A server's drive sits in a moulded carrier. The handle on its front levers the drive into its socket, locks it there, and serves as the grip for pulling it out. Datum: the pivot axis; x along the front, y rearward, heights from the carrier's underside, in mm.

- Pivot post: 5.3 in diameter, from 1.5 to 14 high, with a 6.4 washer-head screw on top.
- Steel divider beside the bay: face at x = -7.55, 1.2 thick. A window in it has its front edge at y = 0.6 and runs from 4.6 to 14.2 high.
- Sprung latch: its nose begins at x = 54.1, with its holding face at y = -9.7.
- Stop post: front face at y = -7.5, from x = 47 to 52.
- Plugging force: allow 50 N.
- Cooling air enters through the front.
- V-0 plastic is required. 20,000 a year.

At 20,000 a year with a hook, a hub and a heel in one piece, this is a moulding. PC-ABS V-0 gives the toughness for a part that is pulled by hand.

The heel reaches 8.6 mm from the pivot, about 1 mm into the divider's window. Closing the handle brings it against the window's front edge and drives the carrier home. The hand pushes some 53 mm from the pivot, and the divider's edge bears 7.55 mm on its other side, so 50 N at the plug needs 50 x 7.55 / 60.55, about 6 N. The heel is 8.8 mm high and 2.7 mm thick at its root, where 50 N bends it to about 12 MPa.

At the other end a tab reaches x = 55, behind the latch's nose, and rests against the stop post. Between the two runs a bowed bar about 5 mm thick, with three 11 x 6.2 mm windows right through it for air. The plugging force sets that thickness: the window nearest the pivot leaves two strips 3 mm high, which 6 N at the handle's end bends to about 14 MPa, and the end gives 2 to 3 mm. In a bar 2.4 mm thick they would bend to about 70 MPa, past the 55 to 60 MPa at which PC-ABS yields, and the end would give some 20 mm before the drive is home. To carry the same load on to the heel, the neck at the hub is 5 mm wide and the hub's outer radius is 5.5 mm, which leaves 2.7 mm of wall round the post's hole. A bar this thick cools slowly in the mould and may show slight sinks. The mould opens along the pivot, with 0.6 to 1° of draft, and a slide from the front forms the windows.

The part in FreeCAD (millimetres):

```python
"""Drive handle. The pivot stands at HANDLE_AT, so the origin here is at x = 31, y = -3 from the brief's datum; heights are the same."""

import math

import FreeCAD as App
import Part
from FreeCAD import Vector

HANDLE_AT = (-31, 3)


def tapered(outline, depth, taper):
    """A moulded body narrowing downwards from its outline, with sharp corners."""
    inset = depth * math.tan(math.radians(taper))
    foot = outline.makeOffset2D(-inset, join=2).Wires[0]  # join 2: intersection
    return Part.makeLoft([outline, foot.translated(Vector(0, 0, -depth))], True)


HANDLE_TOP = 13.8
CARRIER_FLOOR = 1.5
HANDLE_POST = 5.3
HANDLE_VENTS = [(x, x + 11) for x in (-26, -12, 2)], (4.6, 10.8)
RING_R = 5.5

x, y = HANDLE_AT


def top(px, py):
    return Vector(px, py, HANDLE_TOP)


# the curved grip, its end hook and the ring round the post, in one outline
start = top(x - 2, -7.2)
hook = [top(22, -9.5), top(22, -6.5), top(24, -6.5), top(24, -4.6), top(19.6, -4.6)]
bar_end = top(x + 3, -3.2)
ring_start = top(x + 3, y - math.sqrt(RING_R**2 - 3**2))
ring_end = top(x - 2, y - math.sqrt(RING_R**2 - 2**2))

edges = [Part.Arc(start, top(0, -11), hook[0]).toShape()]
edges += [Part.makeLine(a, b) for a, b in zip(hook, hook[1:])]
edges += [
    Part.Arc(hook[-1], top(0, -6), bar_end).toShape(),  # the bar is 5 thick, for the plugging force
    Part.makeLine(bar_end, ring_start),
    Part.Arc(ring_start, top(x, y + RING_R), ring_end).toShape(),
    Part.makeLine(ring_end, start),
]
grip = Part.Wire(edges)
handle = tapered(grip, HANDLE_TOP - CARRIER_FLOOR - 0.1, 1)

heel = Part.makePolygon([
    top(x - 8.6, y + 0.8),
    top(x - 3, y + 0.3),
    top(x - 2, y + 3.2),
    top(x - 8.6, y + 3.2),
    top(x - 8.6, y + 0.8),
])
handle = handle.fuse(tapered(heel, HANDLE_TOP - 5, 0.6)).removeSplitter()

post_r = (HANDLE_POST + 0.3) / 2
post_h = HANDLE_TOP - CARRIER_FLOOR
post_hole = Part.makeCone(
    post_r, post_r - post_h * math.tan(math.radians(0.6)), post_h, Vector(x, y, CARRIER_FLOOR)
)
handle = handle.cut(post_hole)

z0, z1 = HANDLE_VENTS[1]
for x0, x1 in HANDLE_VENTS[0]:
    vent = Part.makeBox(x1 - x0, 10, z1 - z0, Vector(x0, -12, z0))
    handle = handle.cut(vent)

result = handle
Part.show(result)
```
